Each mower has two cutting rotors, left and right, and I want one hub that fits both: 600 a year. It turns at 3,600 rpm on a fixed 20 mm spindle and passes 6 kW from belt to blades.

Heights are down from the upper bearing's top face:
- two sealed 6204-2RS C3 bearings (47 x 14 mm), at 0 to 14 and 42 to 56 mm, their inner rings clamped on the spindle;
- an XPA belt from a 125 mm pulley at equal speed, centred at 9 mm on the left rotor and 24 mm on the right;
- a thin cover at 36 mm, with a slot 100 mm wide;
- the blade carrier's top face at 58 mm. It is 8 mm thick, bored 53.3 mm, with four M8 bolts on a 76 mm circle.

Stones strike the blades; grass and dust are everywhere.

Pulley and bearing housing are one piece, so belt and blades share one axis. I turn it from continuous-cast iron bar, which wears well in belt grooves and needs no pattern.

It has both grooves, at 9 and 24 mm, on a 125 mm datum diameter; each rotor uses one. Below 33 mm the body narrows to 94 mm and passes the cover's slot with 3 mm a side. The wider rim above overhangs the slot and helps to keep grass out.

The outer rings turn under the belt's steady pull, so their seats are 0.02 mm tight. The lower bearing stops against a shoulder and locates the hub. The upper seat is 0.6 mm deeper than its ring, so the two cannot fight. A 53 mm spigot, 4 mm high, centres the carrier, and the M8 threads are 16 mm deep.

The part in build123d (millimetres):

```python
"""Rotor hub. Pulley and bearing housing in one, its top at z = 0. Either rotor uses one of the two grooves.
The lower bearing locates it; the upper one's seat is deeper than its ring goes."""

import math
from build123d import *

ROTOR_BEARING = (20, 47, 14)
PRESS = 0.02
PULLEY_D = 125
GROOVE_ANGLE = 38
OVER_DATUM = 2.8
SPZ, SPA = (8.5, 9, 7, 8), (11, 11, 9, 10)  # ISO 4183 grooves: datum width, depth under the datum, distance to the pulley's face; the belt's height
BELTS = [(224, SPZ), (208, SPA), (193, SPA)]  # height over the ground, as the mower is drawn, and section: generator (not on this hub), left rotor, right rotor
PULLEY_FOOT = BELTS[2][0] - SPA[2]
ROTOR_TOP, ROTOR_H, ROTOR_BODY_D, ROTOR_SPIGOT, ROTOR_BORE, ROTOR_PCD = BELTS[1][0] + SPA[2], 58, 94, (53, 4), 42, 76
BEARING_SPAN = 56
ROTOR_FLOAT = 0.6
METRIC = {3: (0.5, 5.5, 2, 2.4, 4), 5: (0.8, 8, 3.5, 4.7, 6.2), 6: (1, 10, 4, 5.2, 7), 8: (1.25, 13, 5.3, 6.8, 9.2),
          10: (1.5, 16, 6.4, 8.4, 11.4), 12: (1.75, 18, 7.5, 10.8, 14.4), 16: (2, 24, 10, 14.8, 19.6)}
CARRIER_THREAD = 16
CUT = Mode.SUBTRACT


def tan(degrees):
    return math.tan(math.radians(degrees))


def outline(*corners):
    """A polygon; a third number rounds that corner."""
    with BuildSketch() as s:
        Polygon(*[c[:2] for c in corners], align=None)
        for x, y, r in (c for c in corners if len(c) == 3):
            fillet(s.vertices().sort_by_distance((x, y, 0))[0], r)
    return s.sketch


def half_section(*corners):
    """Radius and height, to be revolved about z."""
    return Plane.XZ * outline(*corners)


def tapped(d, depth):
    """What a blind tapped hole takes out, from z = 0 down: thread, tap drill and its point."""
    pitch = METRIC[d][0]
    core, floor = round(d - pitch + 0.01, 1) / 2, -depth - 3 * pitch
    with BuildPart() as p:
        revolve(half_section((0, 0), (0, floor - core * tan(20)), (core, floor), (core, -depth), (d / 2, -depth), (d / 2, 0)), Axis.Z)
    return p.part


def groove_width(section, rise):
    """Of a belt's groove, that far over its datum."""
    return section[0] + 2 * rise * tan(GROOVE_ANGLE / 2)


def wedge(section, datum_d, z, low, high):
    """What lies between a groove's flanks, from low to high over its datum."""
    return half_section(*[(datum_d / 2 + rise, z + s * groove_width(section, rise) / 2) for rise, s in ((low, -1), (high, -1), (high, 1), (low, 1))])


def vee(datum_d, z, section):
    return wedge(section, datum_d, z, -section[1], OVER_DATUM)


rim, body, seat, width = PULLEY_D / 2 + OVER_DATUM, ROTOR_BODY_D / 2, (ROTOR_BEARING[1] - PRESS) / 2, ROTOR_BEARING[2]
under, spigot, end = PULLEY_FOOT - ROTOR_TOP, ROTOR_SPIGOT[0] / 2, -ROTOR_H - ROTOR_SPIGOT[1]
with BuildPart() as p:
    revolve(half_section((seat + 0.6, 0), (rim, 0), (rim, under), (body, under), (body, -ROTOR_H), (spigot, -ROTOR_H), (spigot, end + 0.6), (spigot - 0.6, end), (seat + 0.6, end), (seat, end + 0.6),
                         (seat, width - BEARING_SPAN), (ROTOR_BORE / 2, width - BEARING_SPAN), (ROTOR_BORE / 2, -width - ROTOR_FLOAT), (seat, -width - ROTOR_FLOAT), (seat, -0.6)), Axis.Z)
    for z, section in BELTS[1:]:
        revolve(vee(PULLEY_D, z - ROTOR_TOP, section), Axis.Z, mode=CUT)
    with Locations(Pos(0, 0, -ROTOR_H) * Rot(180, 0, 0)), PolarLocations(ROTOR_PCD / 2, 4, start_angle=45):
        add(tapped(8, CARRIER_THREAD), mode=CUT)

result = p.part
```
